At the lower end of a robot's spring balancer, the piston rod must be hinged to a pin on the frame. The part holds the pin's self-aligning bearing, 62 mm outside and 25 mm wide, and ties it to the rod. From the bearing's centre, the rod's shoulder lies 76 mm away; it is 36 mm across and carries an M20 × 1.5 stud 25 mm long. The pin's flange stands 22 mm to one side of the bearing's middle, and a cap 20.5 mm to the other. The rod pulls with up to 8.5 kN and the joint rocks with every stroke, so the thread must not work loose. Demand is 600 a year, for indoor use.

Rocking under a pulsing pull makes the thread the point to secure. The eye is milled from S355 flat bar, 37 mm thick, which just covers the rod's 36 mm shoulder and leaves at least 2 mm to cap and flange.

An M20 × 1.5 thread, 28 mm deep, takes the whole stud. An M6 set screw from the side, through 8.5 mm of wall, presses on the stud and locks it. The neck round the thread is 57 × 37 mm. The drilled hole ends 7 mm short of the bearing's seat.

The ring is 92 mm across, so 15 mm of steel stands beside the bearing, at about 7 MPa on average. A shoulder 6 mm thick stops the bearing on one side, and a circlip groove of 65 mm keeps it on the other.

The part in CadQuery (millimetres):

```python
"""Balancer eye."""

import math
import cadquery as cq

P7 = 0.04
bearing_outside, bearing_width = 62, 25  # BS2-2206-2RS
eye_diameter, thickness, neck = 92, 37, 76
tube_width, tube_thickness = 50, 30  # this eye has no tube, and the tube sizes only set its neck's width
circlip, groove = 2, 65  # circlip groove to DIN 472
BALANCER_STUD = 20
stud_depth, stud_pitch = 28, 1.5
EYE_WALL = (thickness - BALANCER_STUD) / 2

neck_width = tube_width + thickness - tube_thickness
radius, half = eye_diameter / 2, neck_width / 2

# The neck's flanks run tangentially into the eye
angle = 2 * math.atan2(half, radius)
tx, ty = radius * math.cos(angle), radius * math.sin(angle)

eye = (
    cq.Workplane("XY")
    .moveTo(tx, -ty)
    .lineTo(radius, -half)
    .lineTo(neck, -half)
    .lineTo(neck, half)
    .lineTo(radius, half)
    .lineTo(tx, ty)
    .threePointArc((-radius, 0), (tx, -ty))
    .close()
    .extrude(thickness / 2, both=True)
)
eye = eye.edges("|Z").filter(lambda e: abs(e.Center().x - radius) < 0.01).fillet(10)
eye = eye.edges("|Z and >X").fillet(1)

# Bearing seat with a lead-in
eye = (
    eye.faces(">Z")
    .workplane(origin=(0, 0, 0))
    .cboreHole(bearing_outside - 8, bearing_outside - P7, (thickness + bearing_width) / 2)
)
eye = (
    eye.faces(">Z")
    .edges(cq.selectors.NearestToPointSelector((0, 0, thickness / 2)))
    .chamfer(0.8)
)

# Circlip groove
eye = eye.cut(
    cq.Workplane("XY", origin=(0, 0, bearing_width / 2)).circle(groove / 2).extrude(circlip + 0.15)
)

# Tapped hole for the stud. A tap drill goes three pitches past the thread.
core = BALANCER_STUD - stud_pitch
thread_end = neck - stud_depth
floor = thread_end - 3 * stud_pitch
stud_hole = (
    cq.Workplane("XY")
    .polyline(
        [
            (neck, 0),
            (neck, BALANCER_STUD / 2),
            (thread_end, BALANCER_STUD / 2),
            (thread_end, core / 2),
            (floor, core / 2),
            (floor - 0.3 * core, 0),
        ]
    )
    .close()
    .revolve(360, (0, 0, 0), (1, 0, 0))
)
eye = eye.cut(stud_hole)

# M6 lock screw, from below into the stud hole
eye_lock = cq.Workplane("XY", origin=(neck - 14, 0, -thickness / 2)).circle(6 / 2).extrude(EYE_WALL + 1)

result = eye.cut(eye_lock)
```
